- A 30 mm cable bundle comes up past a robot's elbow and needs a clamp that moves with the upper arm.
- Datum: elbow axis and the arm's middle plane; x forward, y left, z up.
- Support: a rail with its top at z = 470 mm, from y = −60 to 110. It has four M6 threads at x = 330 and 375, y = −30 and −5.
- Clamp: middle at x = 352, z = 180, on an upright face at y = −330 that looks outward. Bundle tilted 27° up toward the front; two M6 screws 40 mm apart across it; body 30 × 57 mm.
- The elbow's outside reaches y = −305.
- On the rail, a valve block begins at y = 28, and a 13 mm screw head stands at x = 404, y = 12.
- Cable pull: 100 N, down or sideways. Some give is allowed.
- Oil mist; 400 a year; weight on the arm counts.

The clamp hangs 290 mm below the rail and 270 mm outside it, so the bracket is a long right angle: a plate on the rail and a leg outside the elbow. The leg's inner face is at y = −322, 17 mm clear of the elbow.

It is one strip of 5052 aluminium, 85 mm wide and 8 mm thick, laser-cut and bent once. Aluminium weighs a third of steel, and 8 mm gives the clamp's M6 screws enough thread without nuts.

A 100 N pull, down or sideways, puts about 29 Nm on the plate at the rail's edge. On 907 mm³ that is 32 MPa. Pulled sideways the clamp gives about 12 mm, which a cable loop tolerates.

The plate ends at y = 10 and x = 395, short of the valve block and the screw head. The clamp's threads are turned by 27°, so the bundle leaves without a kink. Paint protects the piece.

The part in OpenSCAD (millimetres):

```openscad
// Elbow bracket.

$fn = 96;
eps = 0.01;

RAIL_TOP = 470;

// The bent sheet: the line of one face, the sheet to the left of it, and its width along x.
start = [-322, 135];
end = [10, RAIL_TOP];
thickness = 8;
width = 85;
left = 310;
radius = 1.5 * thickness;

// Screws to the rail
CLEARANCE = 6.6;
bolt_xs = [330, 375];
bolt_ys = [-30, -5];

// The two screws of the block clamp
clamp_d = 6;
clamp_pitch = 40;
clamp_x = 352;
clamp_z = 180;
clamp_turn = 27;

function arc(centre, r, from, to, steps = $fn / 4) =
    [for (i = [0 : steps])
        let (a = from + (to - from) * i / steps)
        centre + r * [cos(a), sin(a)]];

module folded() {
    bend = [start.x + radius, end.y - radius];
    translate([left, 0, 0])
        rotate([90, 0, 90])
            linear_extrude(width)
                polygon(concat(
                    [start, start - [thickness, 0]],
                    arc(bend, radius + thickness, 180, 90),
                    [end + [0, thickness], end],
                    arc(bend, radius, 90, 180)
                ));
}

// Clearance holes above the joint face.
module drilled() {
    for (x = bolt_xs, y = bolt_ys)
        translate([x, y, RAIL_TOP - eps])
            cylinder(d = CLEARANCE, h = thickness + 2 * eps);
}

// Threads below the joint face, through the wall.
module tapped() {
    translate([clamp_x, start.x - thickness, clamp_z])
        rotate([90, 0, 0])
            rotate(clamp_turn)
                for (y = [-clamp_pitch / 2, clamp_pitch / 2])
                    translate([0, y, -thickness - eps])
                        cylinder(d = clamp_d, h = thickness + 2 * eps);
}

difference() {
    folded();
    drilled();
    tapped();
}
```
